In a robot's gripper, cross beams hang directly under lengthwise beams, at right angles to them. Both are aluminium profiles, 30 mm wide and 60 mm high, with M8 slots in their sides 15 and 45 mm from the plane where they touch. This bracket joins the side of the upper beam to the front of the lower one at a crossing, and must let the lower beam be shifted along the upper one before tightening. It carries up to 1 kN. Eight go into each gripper, 960 a year in all.

Two upright faces at right angles, one above the other, can be joined by a single sheet with one bend. The bracket has a cheek flat on the upper beam's side and a leg, bent round, on the lower beam's front. Both lie upright, so the load acts in the sheet's own plane. It passes from leg to cheek through a neck only 33 mm wide, 26 mm beside the leg. There 1 kN makes 8 MPa of pull and 35 MPa of bending, which 4 mm S235 stands easily. Twist is left to the clamped beams.

Each face has two 9 mm holes, in line with the two slots. The cheek's pair is set 60 mm apart along the beam, which resists twisting. Loosened, the slot nuts let the whole joint slide.

A 4 mm slit beside the bend frees the leg from the cheek, so that the sheet does not tear when it is folded.

The part in build123d (millimetres):

```python
"""Beam bracket. x = 0 lies on the long beam's side, y = 0 on the cross beam's front, z = 0 between the two."""

from math import acos, sin, tan
from build123d import *

CLEAR = {3: 3.4, 4: 4.5, 5: 5.5, 6: 6.6, 8: 9, 10: 11, 12: 13.5, 16: 17.5, 20: 22}
PROFILE_H = 60
CORE_PITCH = 30
BRACKET_T, BRACKET_LEG, BRACKET_AHEAD, BRACKET_BACK = 4, 62, 44, 60
BRACKET_SIDE_SCREWS, BRACKET_FRONT_SCREW_X = [(-22, 45), (38, 15)], 40


def rounded_wire(plane, corners):
    """A closed wire through corners (u, v) or (u, v, radius)."""
    points = [plane.from_local_coords(c[:2]) for c in corners]
    turns = []
    for k, (corner, p) in enumerate(zip(corners, points)):
        if len(corner) < 3:
            turns.append((p, None, p))
            continue
        a, b = (points[k - 1] - p).normalized(), (points[(k + 1) % len(points)] - p).normalized()
        half = acos(a.dot(b)) / 2
        turns.append((p + a * (corner[2] / tan(half)), p + (a + b).normalized() * (corner[2] / sin(half) - corner[2]), p + b * (corner[2] / tan(half))))
    edges = []
    for (start, middle, end), following in zip(turns, turns[1:] + turns[:1]):
        if middle is not None:
            edges.append(Edge.make_three_point_arc(start, middle, end))
        if (following[0] - end).length > 1e-6:
            edges.append(Edge.make_line(end, following[0]))
    return Wire(edges)


def outline(plane, *corners):
    return Face(rounded_wire(plane, corners))


def half(*corners):
    """Half section (radius, z) of a piece that is round about z."""
    return outline(Plane.XZ, *corners)


def across(x):
    return Plane((x, 0, 0), (0, 1, 0), (1, 0, 0))


def right(y, at=(0, 0)):
    return Pos(at[0], y, at[1]) * Rot(90, 0, 0)


def cut_down(*corners):
    return Solid.revolve(half((0, corners[0][1]), *corners, *([(0, corners[-1][1])] if corners[-1][0] else [])), 360, Axis.Z)


def plain(d, depth, above=0):
    """A plain hole or spot face from z = 0 down; above clears what stands over it."""
    return cut_down((d / 2, above), (d / 2, -depth))


CUT = Mode.SUBTRACT


def bent_angle(plane, thick, inner, first, second):
    """Section of a right-angled bend: the outer corner is the origin, the legs run along +u and +v."""
    return outline(plane, (0, 0, inner + thick), (first, 0), (first, thick), (thick, thick, inner), (thick, second), (0, second))


CORES = [(0, CORE_PITCH / 2), (0, -CORE_PITCH / 2)]

t, h = BRACKET_T, PROFILE_H
with BuildPart() as bracket:
    extrude(bent_angle(Plane((-t, 0, -2), (1, 0, 0), (0, 0, -1)), t, t, BRACKET_LEG, BRACKET_AHEAD), h - 2, dir=(0, 0, -1))
    cheek = [(-BRACKET_AHEAD, -2), (-2 * t - 3, -2), (-2 * t - 3, 2), (BRACKET_BACK, 2, 4), (BRACKET_BACK, h, 4), (-BRACKET_AHEAD, h, 4)]
    extrude(outline(across(-t), *cheek), t, dir=(1, 0, 0))
    with Locations([Pos(-t, y, z) * Rot(Y=-90) for y, z in BRACKET_SIDE_SCREWS] + [right(-t, (BRACKET_FRONT_SCREW_X, z - h / 2)) for _, z in CORES]):
        add(plain(CLEAR[8], t), mode=CUT)

result = bracket.part
```
